- Carries the eyepiece of a rigid endoscope at 45° to the barrel, and houses a lens tube.
- Datum: crossing of the two axes; plus is toward the eye.
- Barrel: stainless 316, Ø10, plain from 19.3 behind the crossing to 31.3 ahead, with a Ø6.03 port on the arm's axis. The joint must be tight and permanent.
- Lens tube: nose Ø5.96 from 6.3 to 14, then Ø8 to 51.5. It slides 1 mm each way and tilts slightly to centre the picture.
- Eyepiece housing: stainless 316, face Ø15.94 at 43.5, with a socket Ø11 × 3.1 and a Ø9 bore beyond.
- Focus ring: Ø21, front at 43.7. Its scale needs a mark to be read against, in the plane of both axes, on the side facing the barrel's rear.
- Load: 50 N across, at 84.4.
- Washing, and steam at 134 °C.
- 400 a year.

The arm is far from its strength limit. Even its thinnest section, a Ø10.96 spigot with a Ø9 bore, would see only 50 × 40.9 / 70.5 = 29 MPa if it took the whole load. The joints decide the shape, and stainless 316 welds to both neighbours.

It is turned from bar. A Ø6.03 bore continues the port to 13 mm and guides the tube's nose. The nose has only 0.07 mm of play, so bore and port are first made Ø5.8, held in line by a pin while the arm is welded to the barrel, and then reamed together to Ø6.03. From there a Ø9 bore leaves the tube's body 0.5 mm a side to tilt. A Ø10.96 spigot, 3 mm long, centres the housing for welding.

The saddle wraps half the barrel. Its edges end in a 0.2 mm land instead of a feather edge, which would burn away, and 45° bevels beside them open the seam to the weld.

Four flats, 14.5 mm apart, are milled on the Ø17.5 shank and run out in a 5 mm radius. An 8 mm radius leads into the Ø20.5 flange, whose rim has a notch 0.2 mm deep as the mark.

The model, in CadQuery:

```python
"""Arm."""

from math import asin, cos, sin, sqrt
import cadquery as cq

BEND = 45                                   # between the barrel's line and the eyepiece
PLAY, GAP, BREAK = 0.04, 0.1, 0.2           # spigot's play in the housing, edge breaks of flange and spigot
BARREL_D = 10
ARM_D, ARM_AF, ARM_L = 17.5, 14.5, 43.5
FLAT_END, FLAT_R = 36.5, 5
FLANGE_D, FLANGE_T, BLEND_R = 20.5, 1.2, 8
SADDLE_LAND = 0.2                           # in place of a feather edge
INDEX_DEEP = 0.2                            # mark that the ticks are read against
SPIGOT_D, SPIGOT_L, ARM_FLOOR = 11, 3, 13
PORT_D = 6.03
HOUSING_BORE = 9
ARM_END = ARM_L + SPIGOT_L
BLEND_AT = ARM_L - FLANGE_T - sqrt(BLEND_R**2 - (BLEND_R - (FLANGE_D - ARM_D) / 2) ** 2)

half_blend = asin((ARM_L - FLANGE_T - BLEND_AT) / BLEND_R) / 2
blend_mid = (ARM_D / 2 + BLEND_R * (1 - cos(half_blend)), BLEND_AT + BLEND_R * sin(half_blend))
spigot_r = (SPIGOT_D - PLAY) / 2

arm = (
    cq.Workplane("XZ")
    .moveTo(PORT_D / 2, -ARM_AF / 2)
    .lineTo(ARM_D / 2, -ARM_AF / 2)
    .lineTo(ARM_D / 2, BLEND_AT)
    .threePointArc(blend_mid, (FLANGE_D / 2, ARM_L - FLANGE_T))
    .lineTo(FLANGE_D / 2, ARM_L - GAP)
    .lineTo(FLANGE_D / 2 - GAP, ARM_L)
    .lineTo(spigot_r, ARM_L)
    .lineTo(spigot_r, ARM_END - BREAK)
    .lineTo(spigot_r - BREAK, ARM_END)
    .lineTo(HOUSING_BORE / 2, ARM_END)
    .lineTo(HOUSING_BORE / 2, ARM_FLOOR)
    .lineTo(PORT_D / 2, ARM_FLOOR)
    .close()
    .revolve(360, (0, 0, 0), (0, 1, 0))
)

# four flats that run out in the blend
flat = (
    cq.Workplane("YZ")
    .center(ARM_AF / 2 + ARM_D / 2, FLAT_END + FLAT_R - ARM_L)
    .rect(ARM_D, 2 * ARM_L)
    .extrude(ARM_D, both=True)
    .edges("|X")
    .fillet(FLAT_R)
)
for side in range(0, 360, 90):
    arm = arm.cut(flat.rotate((0, 0, 0), (0, 0, 1), side))

# saddle, with a bevel on each side
edge = BARREL_D / 2 + SADDLE_LAND
saddle = (
    cq.Workplane("XY")
    .moveTo(0, BARREL_D / 2)
    .lineTo(0, edge)
    .lineTo(ARM_D, edge + ARM_D)
    .lineTo(-ARM_D, edge + ARM_D)
    .lineTo(-ARM_D, -edge - ARM_D)
    .lineTo(ARM_D, -edge - ARM_D)
    .lineTo(0, -edge)
    .lineTo(0, -BARREL_D / 2)
    .threePointArc((BARREL_D / 2, 0), (0, BARREL_D / 2))
    .close()
    .extrude(2 * ARM_D, both=True)
    .rotate((0, 0, 0), (0, 1, 0), BEND - 180)
)
arm = arm.cut(saddle)

# index mark
index_x = FLANGE_D / 2 - INDEX_DEEP
index = (
    cq.Workplane("XY", origin=(0, 0, ARM_L))
    .polyline([(index_x, 0), (index_x + 1, -1), (index_x + 1, 1)])
    .close()
    .extrude(-2 * FLANGE_T)
)
arm = arm.cut(index)

result = arm
```
